The cap closes a clamp that holds a motor pod on a 25 mm carbon arm tube. Measured from the motor's axis back along the arm, the pod's half of the clamp runs from 40 to 92 mm with its joint face level with the tube's axis, the pod's wall stands up at 40 mm, M3 screws come through the pod at 58 and 86 mm, 18.2 mm to each side, and the tube has a 3.1 mm hole in its top at 68 mm for a locking screw. The rotor pulls with up to 120 N either towards the cap or away from it, outdoors, and 900 caps are needed a year.

A pull away from the cap loads the screws. It acts ahead of both rows, so the front row carries most: 120 × 86 / 28 = 370 N, or 185 N a screw. M3 in 6061 takes that with ease, and the cap can be small.

I mill it from bar, 51.5 mm long and 30 wide, which leaves 0.5 mm to the pod's wall. The 25 mm bore is centred on the tube's axis, but the cap's face starts 0.6 mm above it. That gap lets the screws squeeze the tube before metal meets metal.

Lugs 6 mm thick widen the cap to 43 mm and hold the four M3 threads, so no nuts are needed. Over the tube the wall is 2.5 mm, and the upper edges are cut back by 7 mm, where metal would do nothing.

A fifth M3 thread at 68 mm takes a screw whose end enters the tube's hole. It keeps the pod from turning or sliding if the clamp loosens.

CAD program (OpenSCAD, mm):

```openscad
// Clamp cap.

$fn = 96;

TUBE_D = 25;
BREAK = 0.5; // gap to the pod's wall
CLAMP_START = -92;
CLAMP_END = -40;
CLAMP_W = 30;
CLAMP_GAP = 0.6;
LUG_W = 43;
LUG_END = -50;
LUG_H = 6;
CLAMP_SCREW_X = [-86, -58];
CLAMP_SCREW_Y = 18.2;
CAP_TOP = 15;
CAP_CHAMFER = 7;
PIN_X = -68;
CLAMP_SCREWS = [for (x = CLAMP_SCREW_X, y = [-CLAMP_SCREW_Y, CLAMP_SCREW_Y]) [x, y]];

LUG_R = 3; // outer corners of the lugs
FLANK_R = 3.4; // inner corners, where the lugs meet the flanks
SCREW_D = 3;
eps = 0.01;

start = CLAMP_START;
end = CLAMP_END - BREAK;

// The clamp's screw lugs, which run out into its flanks.
module lug_plan() {
    hull()
        for (x = [start + LUG_R, LUG_END - LUG_R], y = [-1, 1])
            translate([x, y * (LUG_W / 2 - LUG_R)])
                circle(r = LUG_R);
    translate([start, -CLAMP_W / 2])
        square([end - start, CLAMP_W]);
    for (side = [0, 1])
        mirror([0, side])
            translate([LUG_END, CLAMP_W / 2])
                difference() {
                    translate([-eps, -eps])
                        square(FLANK_R + eps);
                    translate([FLANK_R, FLANK_R])
                        circle(r = FLANK_R);
                }
}

// The cap's section across the tube, with its top edges chamfered.
module cap_profile() {
    w = CLAMP_W / 2;
    polygon([
        [-w, CLAMP_GAP],
        [w, CLAMP_GAP],
        [w, CAP_TOP - CAP_CHAMFER],
        [w - CAP_CHAMFER, CAP_TOP],
        [-w + CAP_CHAMFER, CAP_TOP],
        [-w, CAP_TOP - CAP_CHAMFER]
    ]);
}

difference() {
    union() {
        translate([0, 0, CLAMP_GAP])
            linear_extrude(LUG_H)
                lug_plan();
        translate([start, 0, 0])
            rotate([90, 0, 90])
                linear_extrude(end - start)
                    cap_profile();
    }
    // tube
    translate([start - 1, 0, 0])
        rotate([90, 0, 90])
            cylinder(d = TUBE_D, h = end - start + 2);
    // screws and pin
    for (p = concat(CLAMP_SCREWS, [[PIN_X, 0]]))
        translate([p[0], p[1], CLAMP_GAP - 1])
            cylinder(d = SCREW_D, h = CAP_TOP - CLAMP_GAP + 2);
}
```
